A gas detector rides on top of a robot's mast. It needs a housing that lets air in and keeps rain and knocks away from it.

Heights are from the shoulder of the neck on which the housing stands.
- Neck: a 94 mm shoulder, then an M88 × 2 male thread from 3 to 14 mm, where the neck ends in a flat top.
- Detector: stands on the neck's top, 68 mm across, and reaches up to 96 mm.
- A separate cap closes the top. It is 118 mm across, has an M88 × 2 female thread 15 mm deep, weighs 0.7 kg, and rests on a shoulder of the housing.
- Air must reach the detector from all sides. Any water that gets in must run out again.
- Outdoors, near fires, with powder in the air.

Quantity: 50 a year.

The neck and the cap both ask for M88 × 2, so this is a tube with a female thread below and a male one above, turned from 6061 and powder-coated.

The outside is 94 mm, flush with the neck. The bore is 78 mm, which leaves 5 mm of air round the detector. The body rises to 109 mm, 13 mm above the detector, where its shoulder meets the cap. Under the upper thread's relief the wall is still 3.5 mm, ample for a 0.7 kg cap.

Twelve 5 mm holes ring the body 7 mm below that shoulder. The cap overhangs the body by 12 mm there, so steep rain can't reach them, and air enters from every side. Two 3 mm drains sit at 15.5 mm, which puts their lower edge at 14 mm, level with the neck's flat top, where water would collect. They open through the end of the lower thread, above the neck, and into a shallow recess behind it. At 17 mm they would miss the thread altogether, but their lower edge would be at 15.5 mm, and water 1.5 mm deep would stay round the detector's foot.

CAD program (CadQuery, mm):

```python
"""Sensor can."""

import cadquery as cq

CAN_H = 109
edge = 0.8
step_edge = 0.35  # the chamfer on the narrow step inside

# The half section, up the outside and down the inside
outside = [
    (47 - edge, 0),
    (47, edge),
    (47, CAN_H - edge),
    (47 - edge, CAN_H),
    (42.5, CAN_H),
    (42.5, 112),
    (44, 112),
    (44, 123 - edge),
    (44 - edge, 123),
]
inside = [
    (39 + edge, 123),
    (39, 123 - edge),
    (39, 19 + edge),
    (39 + edge, 19),
    (43, 19),
    (43, 15 + step_edge),
    (43 + step_edge, 15),
    (44, 15),
    (44, edge),
    (44 + edge, 0),
]


def radial(z, angles, d):
    """Drills through one wall, from the axis outward, at each angle."""
    drill = cq.Workplane("YZ", origin=(0, 0, z)).circle(d / 2).extrude(50)
    return [drill.rotate((0, 0, 0), (0, 0, 1), a) for a in angles]


holes = radial(CAN_H - 7, range(0, 360, 30), 5) + radial(15.5, (90, 180), 3)  # the drains' lower edge is level with the neck's top, at 14

piece = cq.Workplane("XZ").polyline(outside + inside).close().revolve(360, (0, 0, 0), (0, 1, 0))
for hole in holes:
    piece = piece.cut(hole)

result = piece
```
